A prosthetic thumb is set by hand about two axes, and this piece joins them. The swing axis is z; the bending axis lies parallel to y, at x = 19 mm and z = -2.4 mm. At the swing, the piece turns on a 6.95 mm post between bronze washers 13 mm across, the upper one at z = 0, under a fixed 4 mm bracket whose stop faces stand 7 mm from the axis. At the bend, a 3 mm thumb blade centred on y = 0 turns on a second post. That post's hexagon, 5.96 mm across flats, must slide but not turn in this piece, behind a 0.5 mm washer, while springs 12 mm across press on the far side with 1,700 N. The blade's stop faces also stand 7 mm from their axis. A push of 48 N toward -z acts 76 mm from the swing axis. Sweat is usual. 100 a year.

Two friction faces at right angles must stay true under 1,700 N, so the piece is milled from one block of 7075, and then broached and hard anodised.

A flat leaf, 3.6 mm thick with a 6.5 mm nose radius and a 7 mm bore, turns in the swing hinge. The 13 mm washers are backed over their whole face. The push bends it with 48 × 76 = 3.65 N m. Across the bore, 6 mm of width remains, which gives 280 MPa even if the washers took nothing; 7075 yields near 500.

The upright leaf is 4.7 mm thick and starts at y = 2 mm, which leaves room for half the blade and a washer. Its 6 mm hexagon guides the second post with 0.04 mm of play. A hard coat 0.05 mm thick closes hexagon and bore by 0.05 mm each, so both are cut that much larger and come to their drawn sizes with the coat.

Between them stands a block from x = 7 to 12 mm. Its two faces are the shoulders on which the stops of both hinges land, so neither needs a stop pin. A 2.2 mm radius eases the corner under the leaf.

CAD program (build123d, mm):

```python
"""Thumb swivel."""

import math
from build123d import *

MOUNT_HALF = 6.7
NOSE_R = 6.5
SHOULDER = 7
LEAF_T = 3.6
LEAF_END = 9
FLEX_X = 19
FLEX_Z = -2.4
FRICTION_T = 0.5
HINGE_D = 7
HINGE_HEX = 6
CORE_T = 3
SUB = Mode.SUBTRACT


def sin(degrees):
    return math.sin(math.radians(degrees))


def cos(degrees):
    return math.cos(math.radians(degrees))


def polar(r, degrees):
    return r * cos(degrees), r * sin(degrees)


def touch(point, r, side):
    """Where a line from the point touches the circle of radius r about the origin."""
    return polar(r, math.degrees(math.atan2(point[1], point[0]) + side * math.acos(r / math.hypot(*point))))


def outline(*points):
    """A face with these corners, facing up."""
    turning = sum(a[0] * b[1] - a[1] * b[0] for a, b in zip(points, points[1:] + points[:1]))
    return Face(Wire.make_polygon(points if turning > 0 else points[::-1]))


def near(sketch, *points):
    """The corners of a sketch that lie nearest to these points."""
    return [sketch.vertices().sort_by_distance((*p, 0))[0] for p in points]


def side_seat(at, y):
    """A place at (x, z) and this y, its z pointing away from y = 0."""
    return Pos(at[0], y, at[1]) * Rot(-math.copysign(90, y), 0, 0)


def hexagon(across):
    return [polar(across / 2 / cos(30), a) for a in range(0, 360, 60)]


FLEX_FACE = CORE_T / 2 + FRICTION_T


def swivel_plan():
    """The swivel from above: the flat leaf, the block between the shoulders and the upright leaf."""
    front = FLEX_X - SHOULDER
    with BuildSketch() as sketch:
        Circle(NOSE_R)
        add(outline(touch((SHOULDER, -MOUNT_HALF), NOSE_R, -1), (SHOULDER, -MOUNT_HALF), (front, -MOUNT_HALF), (front, FLEX_FACE),
                    (FLEX_X + NOSE_R + 1, FLEX_FACE), (FLEX_X + NOSE_R + 1, MOUNT_HALF), (SHOULDER, MOUNT_HALF), touch((SHOULDER, MOUNT_HALF), NOSE_R, 1)))
    return sketch.sketch


def swivel_side(rough=False):
    """The swivel from the side; rough leaves the cutter's radius at the upper shoulder too."""
    with BuildSketch() as sketch:
        add(outline((-NOSE_R - 1, 0), (SHOULDER, 0), (SHOULDER, FLEX_Z + NOSE_R), (FLEX_X, FLEX_Z + NOSE_R), (FLEX_X, FLEX_Z - NOSE_R),
                    (LEAF_END, FLEX_Z - NOSE_R), (LEAF_END, -LEAF_T), (-NOSE_R - 1, -LEAF_T)))
        fillet(near(sketch, (LEAF_END, -LEAF_T), *[(SHOULDER, 0)] * rough), 2.2)
        with Locations((FLEX_X, FLEX_Z)):
            Circle(NOSE_R)
    return sketch.sketch


with BuildPart() as part:
    extrude(swivel_plan(), 10, both=True)
    extrude(Plane.XZ * swivel_side(), 10, both=True, mode=Mode.INTERSECT)
    Hole(HINGE_D / 2)
    extrude(side_seat((FLEX_X, FLEX_Z), 1) * outline(*hexagon(HINGE_HEX)), 10, mode=SUB)

result = part.part
```
